- Purpose: carry torque from a motor hub to a wrist shaft along a robot's forearm.
- Datum: the rear hub's shoulder, z = 0. The front shaft's shoulder is at z = 787.
- Each shoulder has a spigot 42 mm long toward the tube, with an external involute spline of 22 teeth, module 1, pressure angle 20°, 24 mm over the teeth. The teeth are 1.54 mm thick at the pitch circle. The teeth start 14 mm from the shoulder and are 23 mm long. The spigots also have to centre the tube.
- It turns inside another tube of 35.3 mm bore.
- Speed 4,400 rpm; the whirling speed must be at least 1.4 times that. Peak torque 14 N m.
- The housing round it is aluminium and may be anywhere from 10 to 50 °C. Yearly number: 400.

Whirling decides the section, not torque. Steel tube of 28.575 x 3.2 mm has a radius of gyration of 9.04 mm. Supported at both ends over 786 mm it whirls at (π/2) x 0.00904 x 5,170 / 0.786² = 119 Hz, or 7,100 rpm: 1.6 times the running speed. A solid 22 mm bar would whirl at about 4,300 rpm, right where the shaft runs. The tube still has 3.3 mm of air round it.

Both ends are splined inside for 38 mm and grooved for 4 mm more, so each spigot goes in whole. Under the tooth spaces 2.1 mm of wall is left, and 14 N m makes only 6 MPa there.

Splines that ended blind against the bore would leave the slotting tool no room to run out. So before splining, each end gets a groove turned inside, 24.5 mm in diameter, from 38 to 42 mm deep. The spigots' teeth reach in 37 mm at most, and the 2.0 mm of wall left under the groove sees 7 MPa.

The length of 786 mm leaves 0.5 mm at each shoulder. Over 40 °C aluminium and steel differ by 11 x 10⁻⁶ x 787 x 40 = 0.35 mm, so the ends never jam. S355 drawn tube is sawn, grooved inside, splined and blackened.

The model, in build123d:

```python
"""A6 drive tube. z = 0 is the tube's rear end, 0.5 mm in front of the rear hub's shoulder."""

import math
from build123d import *

FOREARM_LENGTH = 1300
CUT = Mode.SUBTRACT
HERE = Location()


def up(z):
    return Pos(0, 0, z)


def polar(radius, angle):
    return radius * math.cos(math.radians(angle)), radius * math.sin(math.radians(angle))


def outline(corners):
    """A sketch through corners (x, y) or (x, y, radius)."""
    edges, joints = [], []
    for before, corner, after in zip([corners[-1], *corners], corners, [*corners[1:], corners[0]]):
        p, radius = Vector(*corner[:2]), corner[2] if len(corner) > 2 else 0
        if not radius:
            joints.append((p, p))
            continue
        a, b = (Vector(*before[:2]) - p).normalized(), (Vector(*after[:2]) - p).normalized()
        half = math.acos(a.dot(b)) / 2
        joints.append((p + a * radius / math.tan(half), p + b * radius / math.tan(half)))
        edges.append(Edge.make_three_point_arc(joints[-1][0], p + (a + b).normalized() * radius * (1 / math.sin(half) - 1), joints[-1][1]))
    edges += [Edge.make_line(a[1], b[0]) for a, b in zip(joints, [*joints[1:], joints[0]]) if (a[1] - b[0]).length > 1e-6]
    return Face(Wire(edges))


def circle(d, x=0, y=0):
    return Face(Wire.make_circle(d / 2, Plane((x, y, 0))))


def prism(sketch, z0, z1, at=HERE, mode=Mode.ADD, taper=0):
    face = outline(sketch) if isinstance(sketch, list) else sketch.face()
    face = face if face.normal_at().Z > 0 else -face
    extrude(at * up(z0) * face, amount=z1 - z0, taper=taper, mode=mode)


def spur(module, teeth, backlash, tip=1, root=1.25):
    """The sketch of a 20 degree involute gear with a tooth on +x."""
    pitch_r, pressure = module * teeth / 2, math.radians(20)
    base_r, tip_r, root_r = pitch_r * math.cos(pressure), pitch_r + tip * module, pitch_r - root * module

    def half(r):
        roll = math.acos(min(base_r / r, 1))
        return math.degrees((math.pi * module / 2 - backlash) / (2 * pitch_r) + math.tan(pressure) - pressure - math.tan(roll) + roll)

    foot_r, edges = max(base_r, root_r), []
    for k in range(teeth):
        a = k * 360 / teeth
        for side in (-1, 1):
            edges.append(Edge.make_three_point_arc(*(polar(r, a + side * half(r)) for r in (foot_r, 0.6 * foot_r + 0.4 * tip_r, tip_r))))
            if foot_r > root_r:
                edges.append(Edge.make_line(polar(root_r, a + side * half(foot_r)), polar(foot_r, a + side * half(foot_r))))
        edges.append(Edge.make_line(polar(tip_r, a - half(tip_r)), polar(tip_r, a + half(tip_r))))
        edges.append(Edge.make_line(polar(root_r, a + half(foot_r)), polar(root_r, a + 360 / teeth - half(foot_r))))
    return Face(Wire(edges))


ARM_REAR = -215
TUBES = {"A4": (57.15, 3), "A5": (41.275, 3), "A6": (28.575, 3.2)}  # diameter, wall; the innermost whirls at 7100 rpm and runs at 4400
SPLINES = {"A4": (51, 15), "A5": (35, 19), "A6": (22, 23)}  # teeth, length
SPLINE_MODULE = 1
HOB_RUN_OUT = 14
SPLINE_NOSE = 5
TUBE_FLOAT = 0.5
RELIEF_W = 4  # of the groove that the slotting tool runs out into
SPIGOT_L = {axis: HOB_RUN_OUT + length + SPLINE_NOSE for axis, (_, length) in SPLINES.items()}
HUB_END = {"A4": 104, "A5": 143, "A6": 186}  # shoulders, from the forearm's rear face
INPUT_END = {"A4": -460, "A5": -499, "A6": -542}  # shoulders, from the wrist centre
TUBE_LENGTH = {axis: FOREARM_LENGTH + INPUT_END[axis] - ARM_REAR - HUB_END[axis] - 2 * TUBE_FLOAT for axis in TUBES}


def inner_spline(axis):
    return spur(SPLINE_MODULE, SPLINES[axis][0], 0, 1.15, 0.1)


def tube_ends(axis):
    """The splines are cut to the middle of their relief grooves."""
    length = SPIGOT_L[axis] - RELIEF_W / 2
    return (0, length), (TUBE_LENGTH[axis] - length, TUBE_LENGTH[axis])


def relief_grooves(axis):
    (_, rear), (front, _) = tube_ends(axis)
    return [(z - RELIEF_W / 2, z + RELIEF_W / 2) for z in (rear, front)]


axis = "A6"

d, wall = TUBES[axis]
with BuildPart() as part:
    prism(circle(d) - circle(d - 2 * wall), 0, TUBE_LENGTH[axis])
    for groove in relief_grooves(axis):  # 0.1 deeper than the tooth spaces
        prism(circle(SPLINE_MODULE * (SPLINES[axis][0] + 2.5)), *groove, mode=CUT)
    for ends in tube_ends(axis):
        prism(inner_spline(axis), *ends, mode=CUT)

result = part.part
```
